- Main post of a wheelchair legrest's hanger; it carries all the load between leg and chair. 3,000 a year.
- Heights are from its foot. Welded to it, each shaped for a 25 mm round: a saddle at 2 to 27 mm and a pivot arm centred at 122 mm, both behind; a clevis centred at 126 mm and a yoke at 178 to 210 mm, both in front.
- Worst bending: 306 N·m, just below the pivot arm at 110 mm.
- It houses a latch that shoots down out of the foot: a plunger 12 mm in diameter and 60 mm long above the foot, then a spring 11 mm in diameter, 32 mm long when fitted.
- An 8 mm peg stem stands out of the plunger, 40° outboard of straight ahead. Its axis is at 50 mm with the latch out and must rise 8 mm, with a stop at each end.
- Rain and disinfectant.

Bending decides the wall. In 6061-T6, which yields at 240 MPa, a 25 × 3 mm tube would see 306,000/1,022 = 299 MPa. With an 8 mm wall it is 306,000/1,508 = 203 MPa. The alloy welds well, but the welded frame must be heat treated back to T6.

The thick wall also makes the latch housing. Its 9 mm bore is opened to 12.2 mm from the foot, which guides the 12 mm plunger. The drill's cone is left at the end, and the 11 mm spring seats in it 92 mm up: 60 mm of plunger plus 32 mm of spring.

One slot, 8.2 mm wide and 16 mm long, is milled through one side only. Its round ends stop the 8 mm stem after exactly 8 mm of travel. Everything else is a saw cut at 210 mm, level with the yoke's top. Powder coat protects the outside.

The model, in CadQuery:

```python
"""Upright. z runs up from its foot; x runs out through the slot, 40° outboard of straight ahead."""

import cadquery as cq
from math import radians, tan

tube_d = 25
upright_l = 210
upright_wall = 8  # it carries the whole tipping moment
peg_z = 50
latch_travel = 8
stem_d = 8
slot_w = 8.2
latch_bore, latch_depth = 12.2, 92
spring_d = 11

drill_slope = tan(radians(31))
drill_depth = latch_depth - (latch_bore - spring_d) / 2 * drill_slope  # the spring seats in the drill's cone

drill = (
    cq.Workplane("XZ")
    .polyline([
        (0, 0),
        (latch_bore / 2, 0),
        (latch_bore / 2, drill_depth),
        (0, drill_depth + latch_bore / 2 * drill_slope),
    ])
    .close()
    .revolve(360, (0, 0, 0), (0, 1, 0))
)

slot = (
    cq.Workplane("YZ")
    .center(0, peg_z + latch_travel / 2)
    .slot2D(stem_d + latch_travel, slot_w, 90)
    .extrude(tube_d)
)

upright = (
    cq.Workplane("XY")
    .circle(tube_d / 2)
    .circle(tube_d / 2 - upright_wall)
    .extrude(upright_l)
    .cut(drill)
    .cut(slot)
)

result = upright
```
